When a robotic mower backs into a wall or a kerb, a pad behind each drive wheel has to touch before the wheel does, and it may take the drive's whole push of 113 N. Measured from the faces of two bosses on the carrying arm, which stand 58 mm apart and 96 mm above the ground with 3.2 mm pilot holes for 4 mm thread-forming screws (heads 7.6 mm across and 3.3 mm high), the arm's rear wall is 10 mm forward, between 84 and 112 mm above the ground, and the wheel's tread comes to 28 mm forward at axle height. The mower's handle, higher up between the pads, reaches 11 mm behind the boss faces. The pad is scraped, rained on and sometimes replaced by the owner, and 40,000 are needed a year.

This is a wearing part that gets knocks, so I choose unfilled PP: it is tough, and a scratch shows the same colour beneath. It is an injection-moulded shell with 3 mm walls, open toward the arm and drawn straight along the mower's length.

The shell is 92 mm wide and stands about 13 mm behind the boss faces at its furthest point. That is nearly 2 mm past the handle, so a flat wall meets the pad first. A shell 3 mm shallower would end 1 mm short of the handle, and the wall would meet the handle and not the pad. Its lower edge curls forward below the arm, down to 64 mm above the ground, so a kerb of that height or more meets the pad and not the arm. A lower one passes beneath and meets the wheel first: there the pad is no guard. A pad low enough for every kerb would drag on the lawn, so the mower's map must keep its wheels clear of any kerb under 64 mm.

Two wells take the screws. Their heads seat on 2.5 mm of plastic and lie about 5.5 mm below the outer face, so they don't touch the wall. The screws go in from behind, where the owner can reach them. A shallow groove, 72 by 8 mm, crosses the face through both wells.

The part in CadQuery (millimetres):

```python
"""Rear pad. x runs forward from the rear axle, y from the pad's middle, z up from the ground; the boss faces are at x = -143."""

import cadquery as cq

WALL, COVER_WALL = 3, 2.5
PIN_DRAFT = 0.6
CLEAR = 4.5
HEAD_ROOM = 8.6
PAD_WIDTH = 92
PAD_PROFILE = [(-135, 121), (-152, 121), (-156, 116), (-154, 92), (-147, 74), (-138, 64), (-120, 62), (-133.5, 84)]  # reaches past the handle, which ends at x = -154

PAD_SEAT = -143
PAD_SCREW_Y, PAD_SCREW_Z = 29, 96


def pad_body(inset=0):
    half = PAD_WIDTH / 2
    # offsetting in and back out rounds the corners
    side = (
        cq.Workplane("XZ")
        .polyline([(-100, PAD_PROFILE[0][1] + 2), *PAD_PROFILE[1:-2], (-100, PAD_PROFILE[-2][1] + 1)])
        .close()
        .offset2D(-5)
        .offset2D(5 - inset)
        .extrude(60, both=True)
    )
    right = [(half + 1, 123), (half + 1, 96), (half - 14, 55)]
    corners = [*right, *[(-y, z) for y, z in right[::-1]]]
    end = cq.Wire.makePolygon([cq.Vector(-105, y, z) for y, z in corners], close=True)
    end = end.fillet2D(20, [v for v in end.Vertices() if abs(v.Center().z - 96) < 1])
    lengthwise = (
        cq.Workplane("YZ", origin=(-105, 0, 0))
        .add(end)
        .toPending()
        .offset2D(-9)
        .offset2D(9 - inset)
        .extrude(-55, taper=2)
    )
    return side.intersect(lengthwise)


def pad_front():
    return (
        cq.Workplane("XZ")
        .polyline([(PAD_PROFILE[0][0], 150), PAD_PROFILE[0], PAD_PROFILE[-1], PAD_PROFILE[-2], (PAD_PROFILE[-2][0], 30), (-80, 30), (-80, 150)])
        .close()
        .extrude(80, both=True)
        .edges(cq.selectors.NearestToPointSelector((PAD_PROFILE[-1][0], 0, PAD_PROFILE[-1][1])))
        .fillet(30)
    )


seats = [(y, PAD_SCREW_Z) for y in (-PAD_SCREW_Y, PAD_SCREW_Y)]


def pad_wells(inset=0):
    return (
        cq.Workplane("YZ", origin=(-155, 0, 0))
        .pushPoints(seats)
        .circle(HEAD_ROOM / 2 + inset)
        .extrude(PAD_SEAT - COVER_WALL + inset + 155, taper=PIN_DRAFT)
    )


groove = (
    cq.Workplane("YZ", origin=(-156, 0, PAD_SCREW_Z))
    .rect(72 - 2 * 2, 8 - 2 * 2)
    .offset2D(2)
    .extrude(11, taper=5)
    .cut(pad_body(1.2))
)
bores = cq.Workplane("YZ", origin=(PAD_SEAT, 0, 0)).pushPoints(seats).circle(CLEAR / 2).extrude(-WALL)

result = (
    pad_body()
    .cut(pad_body(WALL).cut(pad_wells(COVER_WALL)))
    .cut(pad_front())
    .cut(groove)
    .cut(pad_wells())
    .cut(bores)
)
```
